For the starboard thruster of our survey boat we need a propeller that gives 23 N ahead at 3,600 rpm and standstill, and about 18 N astern. It turns clockwise ahead, seen from astern. Two a year.

It slips over the motor's rotor from aft. The rotor is 36 mm across and 25.5 long, with a flat back face, which is the datum. That face has two M3 threads opposite each other, 10 mm off the axis, and two 4 mm flushing holes at right angles to them that must stay open. A fixed 40 mm cup ends 27 mm ahead of the datum, and a 40 mm tail cone, open in front and 35 mm inside, starts 4.5 mm aft of it. The duct's bore is 78 mm. Crews change propellers at the bank. Expect weed, grit and fresh water.

With a 76 mm diameter the blades clear the duct by 1 mm. The hub matches its 40 mm neighbours, so the useful disc is 0.0033 m². In a duct, 23 N then takes a jet of 2.6 m/s. A pitch of 56 mm at 60 turns a second gives 3.4 m/s, enough with slip. The blade angle falls from 24 degrees at the hub to about 13 at the tip to hold that pitch.

Three broad blades, about 30 mm in chord, share the push. They're about 3 mm thick at the hub, where 8 N on a 10 mm lever gives roughly 3 MPa. Both edges are alike and blunt, since it also runs astern.

Sintered PA12 makes the twisted blades without supports, and it's tough against grit. The hub's bore is 36.3 mm with a flared mouth, so it slips on easily. Its 3 mm end wall takes the two M3 screws and repeats the two flushing holes.

The part in FreeCAD (millimetres):

```python
"""Right propeller. Z runs aft along the shaft; the datum, the rotor's back face, lies at z = 33."""

import math
import FreeCAD as App
import Part
from FreeCAD import Vector

m3_clear = 3.4
pod_d = 40
rotor_back = 33
ring_d = 36
prop_d, prop_front, prop_back, prop_screw_r, prop_blades, blade_z = 76, 7, 36, 10, 3, 25
flush_d = 4
blade_rows = [(12, 26, 3.2, 32), (20, 30, 2.8, 24), (29, 33, 2.2, 17), (39, 28, 1.5, 13)]  # radius, chord, thickness less 0.2, angle: a pitch of 56 outside the hub


def disc(d, z0, z1, at=(0, 0)):
    return Part.makeCylinder(d / 2, z1 - z0, Vector(*at, z0))


def turned(profile):
    """Revolves (radius, z) points about Z."""
    points = [Vector(r, 0, z) for r, z in profile]
    section = Part.Face(Part.makePolygon(points + points[:1]))
    return section.revolve(Vector(0, 0, 0), Vector(0, 0, 1), 360)


def polar(r, angle):
    return r * math.cos(math.radians(angle)), r * math.sin(math.radians(angle))


hand = 1

sections = []
for r, chord, t, angle in blade_rows:
    c, s = polar(1, hand * angle)
    a, mid, b, d, e = [
        Vector(r, u * c - v * s, blade_z + u * s + v * c)
        for u, v in [(-chord / 2, -0.45), (0, 0.25 - t), (chord / 2, -0.45), (chord / 2, 0.45), (-chord / 2, 0.45)]
    ]
    back = Part.Arc(a, mid, b).toShape()
    sections.append(Part.Wire([back, Part.makeLine(b, d), Part.makeLine(d, e), Part.makeLine(e, a)]))
blade = Part.makeLoft(sections, True, False, False, 8)
blade = blade.common(disc(prop_d, prop_front, prop_back))

blades = [blade.rotated(Vector(0, 0, 0), Vector(0, 0, 1), i * 360 / prop_blades) for i in range(prop_blades)]
propeller = disc(pod_d, prop_front, prop_back).multiFuse(blades).removeSplitter()
propeller = propeller.cut(turned([(0, prop_front), (ring_d / 2 + 0.65, prop_front), (ring_d / 2 + 0.15, prop_front + 0.5), (ring_d / 2 + 0.15, rotor_back), (0, rotor_back)]))
for at in [(-prop_screw_r, 0), (prop_screw_r, 0)]:
    propeller = propeller.cut(disc(m3_clear, rotor_back, prop_back, at))
for at in [(0, -prop_screw_r), (0, prop_screw_r)]:
    propeller = propeller.cut(disc(flush_d, rotor_back, prop_back, at))

result = propeller
Part.show(result)
```
